Two of these sit on the front of a network module, so 6,000 a year. A finger presses one, and it works a small switch on the board behind.

Measure from the back of the steel faceplate, which is 1.21 thick with a 12.1 hole. The switch's round plunger is 3.5 in diameter and its top is 4.0 behind the faceplate's back. It moves 0.25 at 1.6 N and returns by itself. A 3 mm lamp stands 10 from the button's centre. The cap must not fall out or be picked out from the front, must still stand proud when pressed, and must not rub in its hole. It is dropped onto the switch before the faceplate goes on. Office-like air, bare hands.

With only 0.25 of travel, the cap has to sit right on the plunger and still be free of the steel. It is moulded in ABS, 11.4 across, which leaves at least 0.35 all round in the hole.

A hollow stem reaches back and slips 2 mm over the plunger, with a seat that rests on the plunger's top. A flange of 13.4 behind the 12.1 hole keeps the cap in. At rest it lies 0.4 behind the faceplate, so it neither preloads the switch nor lets the cap climb off the plunger. It also stays clear of the lamp.

The front stands 0.8 proud, and still about 0.5 when pressed. It is dished by 0.25 inside its rim, so a finger finds the middle. Skirt and stem are separate thin walls rather than one solid plug, which would sink in the mould. Both have draft.

CAD program (OpenSCAD, mm):

```openscad
// Button. It slips over the switch's stem, and its flange shuts it in. z = 0 is the back of the faceplate.

$fn = 96;

BUTTON_D = 11.4;
BUTTON_PLAY = 0.4;  // the cap's flange lies so far behind the faceplate
STUD_L = 15;
SWITCH_H = 11;

r = BUTTON_D / 2;
seat = SWITCH_H - STUD_L;
flange = -BUTTON_PLAY;
rim_r = 0.3;  // fillet around the top
lean = atan(0.1 / (2 - flange));  // draft of the cap's side
eps = 0.01;

// A solid of revolution about z, from [radius, z] corners.
module turned(profile) {
    rotate_extrude() polygon(profile);
}

// The rounded top edge, from the top face to the cap's side.
function rim(steps = 12) =
    let (x = r - 0.1 - rim_r * tan((90 - lean) / 2))
    [for (i = [0:steps])
        let (a = 90 - (90 - lean) * i / steps)
        [x + rim_r * cos(a), 2 - rim_r + rim_r * sin(a)]];

module button() {
    difference() {
        turned([
            [0, 2], each rim(), [r, flange], [r + 1, flange], [r + 1, flange - 1.2],
            [r - 1.3, flange - 1.2], [r - 1.4, 0.3], [2.95, 0.3], [2.85, seat - 2],
            [1.9, seat - 2], [1.85, seat], [1.2, seat], [1.15, 0.3], [0, 0.3]
        ]);
        // dished inside its rim
        turned([[0, 1.75], [r - 1.5, 1.75], [r - 1.1, 2], [r - 1.1, 2 + eps], [0, 2 + eps]]);
    }
}

button();
```
